Between a toy drone's motor and its propeller there is one gear stage; this is the large wheel, which also carries the propeller. The pinion has 11 teeth of module 0.3 at 20 degrees, shifted by +0.2, on an axis 7.05 mm away, and it slides into mesh from below. Heights count from the face of the upper bush: the pinion's teeth span 0.5 to 4.2 mm, and a steel shaft, 1.41 mm across before knurling, ends at 3.8 mm and is to be gripped by this part. The propeller has a 3.95 mm bore that narrows to two flats 2.9 mm apart above 5.7 mm and closes at 8.5 mm, where a 1.4 mm screw enters by 4.1 mm. Peak torque is 3.8 mN·m and the speed up to some 15,000 rpm, unlubricated, and we buy 400,000 a year.

Centres of 7.05 mm at module 0.3 make 47 teeth in all, so this wheel has 36. The pinion's shift of +0.2 is matched by −0.2 here, which keeps the centres as given. Tooth load is 3.8 / 5.4 mm = 0.7 N, light enough for a 2 mm face in acetal, which runs dry with little friction.

The hub is 3.8 mm across and goes up into the propeller. Its top 3 mm have flats 2.8 mm apart, so the torque passes through the flats and the screw only holds the propeller down. The bore is 1.31 mm, 0.1 mm under the shaft's end before knurling, and continues as a 1.1 mm pilot for the screw.

The hub starts 0.15 mm above the bush, as end float. The teeth are chamfered at their lower ends, where the pinion arrives. In the injection mould, teeth and shaft bore lie in the same half, so they stay concentric. The web is cored from below to an even thickness.

The model, in build123d:

```python
"""Main gear. It turns about the z axis; the face of the upper bush lies at z = 22.4."""

from math import acos, cos, degrees, pi, radians, tan
from build123d import *

PLATE = 1
DRAFT = 0.7  # of ribs, bosses and pins
UP = (Align.CENTER, Align.CENTER, Align.MIN)
PILOT_D = 1.1
TUBE_TOP = 21.9
MODULE = 0.3
GEAR_TEETH = 36
SHIFT, BACKLASH = 0.2, 0.1  # the mesh stays free with the centres 0.1 close
TOOTH_LEAD = 0.45  # chamfer on the ends of the teeth that meet first
GEAR_LOW, GEAR_TOP, GEAR_RECESS = 23, 25, 4.1
ARBOR_D, ARBOR_FLATS, ARBOR_STEP, ARBOR_TOP = 3.8, 2.8, 27.9, 30.9  # the gear's hub, which carries the propeller
BUSH_BORE = 1.5
BUSH_FLANGE_H = 0.5
SHAFT_PLAY = 0.04
SHAFT_TOP = 26.2
SHAFT_D = BUSH_BORE - SHAFT_PLAY
SHAFT_KNURL = SHAFT_D - 0.05  # before knurling; its crests stay within the shaft's size, to pass the bushes
FLOAT = 0.15  # end float at each bush
GRIP = 0.1  # interference on the knurls


def post(d, low, top, draft=DRAFT, at=(0, 0)):
    """A round boss or pin, d across at top; it widens toward low, which may be the higher end."""
    height = abs(top - low)
    plane = Plane((*at, low), z_dir=(0, 0, 1 if top > low else -1))
    if not draft:
        return Solid.make_cylinder(d / 2, height, plane)
    return Solid.make_cone(d / 2 + height * tan(radians(draft)), d / 2, height, plane)


def lead_in(d, z, way, at=(0, 0), size=0.25):
    """The chamfer at the mouth of a bore that runs from z toward way."""
    return Solid.make_cone(d / 2 + size, d / 2 - size, 2 * size, Plane((*at, z), z_dir=(0, 0, way)))


def gear_outline(teeth, shift, phase):
    """Involute teeth at 20 degrees; phase is the angle of the first tooth."""
    pitch, pressure = MODULE * teeth / 2, radians(20)
    base, tip, root = pitch * cos(pressure), pitch + MODULE * (0.95 + shift), pitch - MODULE * (1.35 - shift)
    involute = lambda r: tan(acos(min(base / r, 1))) - acos(min(base / r, 1))
    thickness = MODULE * (pi / 2 + 2 * shift * tan(pressure)) - BACKLASH / 2
    half = lambda r: thickness / (2 * pitch) + involute(pitch) - involute(r)
    start = max(base, root)
    flank = [start, (start + tip) / 2, tip]
    with BuildSketch() as outline:
        with BuildLine():
            for k in range(teeth):
                at = lambda r, side, k=k: Vector(r, 0).rotate(Axis.Z, phase + 360 * k / teeth + side * degrees(half(r)))
                for side in (-1, 1):
                    ThreePointArc(*[at(r, side) for r in flank])
                    if start > root:
                        Line(at(root, side), at(start, side))
                Line(at(tip, -1), at(tip, 1))
                Line(at(root, 1), at(root, -1, k + 1))
        make_face()
    return outline.sketch


def tooth_ends(teeth, shift, end, way):
    """The section of a wheel's blank, as (radius, z): flat at that end as far as the roots, then chamfered toward way."""
    root = MODULE * (teeth / 2 - 1.35 + shift)
    return [(0, end), (root, end), (root + 2.5 * MODULE, end + way * TOOTH_LEAD)]


def blank(ends, far):
    """The solid that such a section sweeps, closed at the height far."""
    with BuildPart() as body:
        with BuildSketch(Plane.XZ):
            Polygon(*ends, (ends[-1][0], far), (0, far), align=None)
        revolve(axis=Axis.Z)
    return body.part


low = TUBE_TOP + BUSH_FLANGE_H + FLOAT
with BuildPart() as gear:
    with BuildSketch(Plane.XY.offset(GEAR_LOW)):
        add(gear_outline(GEAR_TEETH, -SHIFT, 0))
    extrude(amount=GEAR_TOP - GEAR_LOW)
    add(blank(tooth_ends(GEAR_TEETH, -SHIFT, GEAR_LOW, 1), GEAR_TOP), mode=Mode.INTERSECT)
    add(post(2 * GEAR_RECESS, GEAR_LOW, GEAR_TOP - PLATE, 0), mode=Mode.SUBTRACT)  # cored from below
    add([post(ARBOR_D, low, GEAR_TOP, 0), post(ARBOR_D - 0.12, GEAR_TOP, ARBOR_TOP)])
    chamfer(gear.edges().group_by(Axis.Z)[-1], 0.25)
    with Locations(*[(0, side * (ARBOR_FLATS / 2 + 1), ARBOR_STEP) for side in (1, -1)]):
        Box(ARBOR_D, 2, 4, align=UP, mode=Mode.SUBTRACT)
    bore = SHAFT_KNURL - GRIP
    add([post(bore, low, SHAFT_TOP, 0), lead_in(bore, low, 1), post(PILOT_D, SHAFT_TOP, ARBOR_TOP, 0)], mode=Mode.SUBTRACT)

result = gear.part
```
